An inverted V-tail has two panels, and each needs a skin over its upper face. Left and right should share one part.

- Section: symmetric four-digit aerofoil, chord 290 mm, 11% thick, the same along the whole panel. Each face is raised evenly from nothing at the leading edge to 1.3 mm at the trailing edge, which is thus 2.6 mm thick.
- Along the panel, the skin fills the 501 mm between two printed end fittings.
- In front it meets a solid nose strip that ends 3.5 mm behind the leading edge.
- At the rear a control surface hinges just under this skin, 215 mm behind the leading edge, and swings 25° each way.
- Ribs, 3 mm thick, begin 0, 186, 346 and 498 mm along it.
- Load: 100 N on each panel, plus the twist from its control surface. Every gram here must be balanced in the nose.
- 200 a year, in a shop without laminating moulds.

The section doesn't change along the panel, so the skin bends one way only. Flat sheet can be rolled to it, with no mould. I use birch plywood, 0.8 mm thick, with its grain at 45° because the twist puts the skin in shear. It is cut flat by laser and then rolled. At the front edge the radius falls to about 16 mm, and dry sheet can crack below about 25 mm. So the plywood must have waterproof glue, and its front edge is soaked in hot water, bent over a round bar and dried there.

A sheet of about 501 x 210 mm weighs only some 60 g, which matters this far aft.

Each end stops 0.09 mm short of its fitting, so that the seams close without forcing. The front edge is cut square to the skin where it meets the nose strip. The rear edge ends 1.3 mm ahead of the hinge line and leaves the surface free to swing.

There are no openings. As the section is symmetric and constant, the same piece fits both panels.

The model, in CadQuery:

```python
"""Tail upper skin.

x runs forward from the leading edge, so the skin lies at negative x; z points up out of the skin.
y runs along the panel: the brief's 0, where the first rib begins, is at y = 64.
"""

import math
import cadquery as cq

CHORD = 290
THICK = 0.11  # shares of the chord
HINGE = 0.74
WALL = 0.8
EDGE = 1.3  # half the trailing edge's thickness

BUTT = 0.09  # each end of the skin stops this short of its fitting
NOSE_SHARE = 0.012  # of the chord: ahead of it the section is too tight for plywood, and is a spruce strip
TAIL_SKIN = (64, 565)  # between the apex cap and the boom sleeve
FLAP_GAP = 1.3
LEAF_T = 0.8


def on_skin(u):
    t = u * u
    half = 5 * THICK * (0.2969 * u - 0.126 * t - 0.3516 * t ** 2 + 0.2843 * t ** 3 - 0.1036 * t ** 4)  # NACA four-digit section
    return -t * CHORD, half * CHORD + t * EDGE


def foil_point(s, inset=0.0):
    """x and z at a share of the chord, inset square to the skin."""
    root = math.sqrt(s)
    (x0, z0), (x1, z1) = on_skin(root - 1e-5), on_skin(root + 1e-5)
    run = math.hypot(x1 - x0, z1 - z0)
    x, z = on_skin(root)
    return x - (z1 - z0) / run * inset, z + (x1 - x0) / run * inset


hinge_x = foil_point(HINGE, WALL + LEAF_T / 2 + 0.03)[0]
TAIL_SKIN_END = -(hinge_x + FLAP_GAP) / CHORD

# From the nose strip to the end; both edges are cut square to the skin.
shares = [(math.sqrt(NOSE_SHARE) * (1 - k / 24) + math.sqrt(TAIL_SKIN_END) * k / 24) ** 2 for k in range(25)]
outer = [foil_point(s) for s in shares]
inner = [foil_point(s, WALL) for s in reversed(shares)]
parameters = [float(k) for k in range(25)]

span = TAIL_SKIN[0] + BUTT, TAIL_SKIN[1] - BUTT

result = (
    cq.Workplane("XZ", origin=(0, span[0], 0))
    .moveTo(*outer[0])
    .spline(outer[1:], parameters=parameters, includeCurrent=True)
    .lineTo(*inner[0])
    .spline(inner[1:], parameters=parameters, includeCurrent=True)
    .close()
    .extrude(-(span[1] - span[0]))
)
```
